This piece is the upright face of a classroom robot, and its sensors are the features. Heights are from the deck's top, on the centre line.

From behind it takes two 16 mm range-finder cans, 26 apart at 104.5, on a 45 x 20 board; a buzzer board, 18.5 wide and 15 high, at 85, which should show through a round nose; and a 32 mm square LED block at 53.5, on a board that reaches down to 19.5. Pupils should see from the front where each board lies.

The deck has two mortises, 16.2 x 3.2 and 3 deep, centred at ±16. Two 3 mm braces, 75 high, are glued to the back at ±18.5.

A pupil may push the top edge with 10 N, either way. Keep below 140. Dry rooms; 300 a year.

A flat plate with accurate holes suits laser-cut MDF, and the mortises ask for 3 mm. It is 56 mm wide, 5.5 mm more than the range-finder board on each side, and 120 mm high, which leaves 7.3 mm above the eyes.

The eye holes are 16.3 mm and the mouth 32.3 mm square, 0.15 mm of play a side. The nose is 12.5 mm, so the 15 mm high board covers it fully. Beside the mouth two bands of 11.85 mm remain, and the braces back them both.

Above the braces the plate stands alone. The worst place is by the nose, 40 mm below the push: 400 N mm over 68 mm³ is 6 MPa, and MDF bears about 23.

Two 16 mm tenons, 3 long with 0.5 mm lead-ins, enter the deck. Lines scored 0.3 mm deep on the front outline the boards behind.

The model, in build123d:

```python
"""Face plate, drawn lying on its back: y is the height from the deck's top, x = 0 the centre line, and the front is at z = 3."""

from build123d import *

SIDES = (-1, 1)  # left, right, seen from the front
SUB = Mode.SUBTRACT
MDF = 3
LEAD_IN = 0.5
FACE_W, FACE_H = 56, 120
TENON_W, TENON_PITCH = 16, 32
EYE_D, EYE_PITCH, EYE_H = 16.3, 26, 104.5  # for the 16 mm cans of an HC-SR04
NOSE_D, NOSE_H = 12.5, 85
MOUTH, MOUTH_H = 32.3, 53.5  # for a 32 mm LED block
SCORE_W, SCORE_DEPTH = 0.6, 0.3  # scored marks outline the modules that are glued behind them
RANGE_MARK, RANGE_TAB = (45.5, 20.5), (10, 4.5)
SOUNDER_MARK, SOUNDER_TAIL = (19.5, 15.5), (17, 10)
DISPLAY_TAB = (12.4, 5.5)
PIN_PITCH = 2.54
DISPLAY_BOARD = (32, 50)
BLOCK = 32


def row(count, pitch=PIN_PITCH):
    """Places of count eyes or tenons about their middle."""
    return [(k - (count - 1) / 2) * pitch for k in range(count)]


def scores(lines, z):
    """Marks of the laser's width along straight centre lines."""
    with BuildSketch(Plane.XY.offset(z)) as marks:
        for line in lines:
            for (x0, y0), (x1, y1) in zip(line, line[1:]):
                with Locations(((x0 + x1) / 2, (y0 + y1) / 2)):
                    Rectangle(abs(x1 - x0) + SCORE_W, abs(y1 - y0) + SCORE_W)
    return marks.sketch


def face_marks():
    """Centre lines of the marks on the face: range finder, sounder, and the display's two ends."""
    x, z, tab = RANGE_MARK[0] / 2, RANGE_MARK[1] / 2, RANGE_TAB[0] / 2
    half = [(x, EYE_H - z), (x, EYE_H + z), (tab, EYE_H + z), (tab, EYE_H + z + RANGE_TAB[1])]
    finder = half + [(-u, v) for u, v in reversed(half)]
    x, z, tail = SOUNDER_MARK[0] / 2, SOUNDER_MARK[1] / 2, SOUNDER_TAIL[1] / 2
    half = [(x, z), (-x, z), (-x, tail), (-x - SOUNDER_TAIL[0], tail)]
    sounder = [(u, NOSE_H + v) for u, v in half] + [(u, NOSE_H - v) for u, v in reversed(half)]
    x, tab, top, sill = BLOCK / 2 - SCORE_W / 2, DISPLAY_TAB[0] / 2, MOUTH_H + MOUTH / 2, MOUTH_H - MOUTH / 2
    foot = MOUTH_H + BLOCK / 2 - DISPLAY_BOARD[1]
    outlet = [(-tab, top), (-tab, top + DISPLAY_TAB[1]), (tab, top + DISPLAY_TAB[1]), (tab, top)]
    inlet = [[(s * x, sill), (s * x, foot), (s * tab, foot), (s * tab, 1)] for s in SIDES]
    return [finder + finder[:1], sounder + sounder[:1], outlet, *inlet]


def tenons(width, *places):
    """Tenons through the deck, below y = 0, with their lead-in."""
    half = [(width / 2, 0), (width / 2, LEAD_IN - MDF), (width / 2 - LEAD_IN, -MDF)]
    with Locations(*[(x, 0) for x in places]):
        Polygon(*[(-x, y) for x, y in half], *reversed(half), align=None)


with BuildPart() as face:
    with BuildSketch():
        Rectangle(FACE_W, FACE_H, align=(Align.CENTER, Align.MIN))
        tenons(TENON_W, *row(2, TENON_PITCH))
        with Locations(*[(x, EYE_H) for x in row(2, EYE_PITCH)]):
            Circle(EYE_D / 2, mode=SUB)
        with Locations((0, NOSE_H)):
            Circle(NOSE_D / 2, mode=SUB)
        with Locations((0, MOUTH_H)):
            Rectangle(MOUTH, MOUTH, mode=SUB)
    extrude(amount=MDF)
    extrude(scores(face_marks(), MDF), amount=-SCORE_DEPTH, mode=SUB)

result = face.part
```
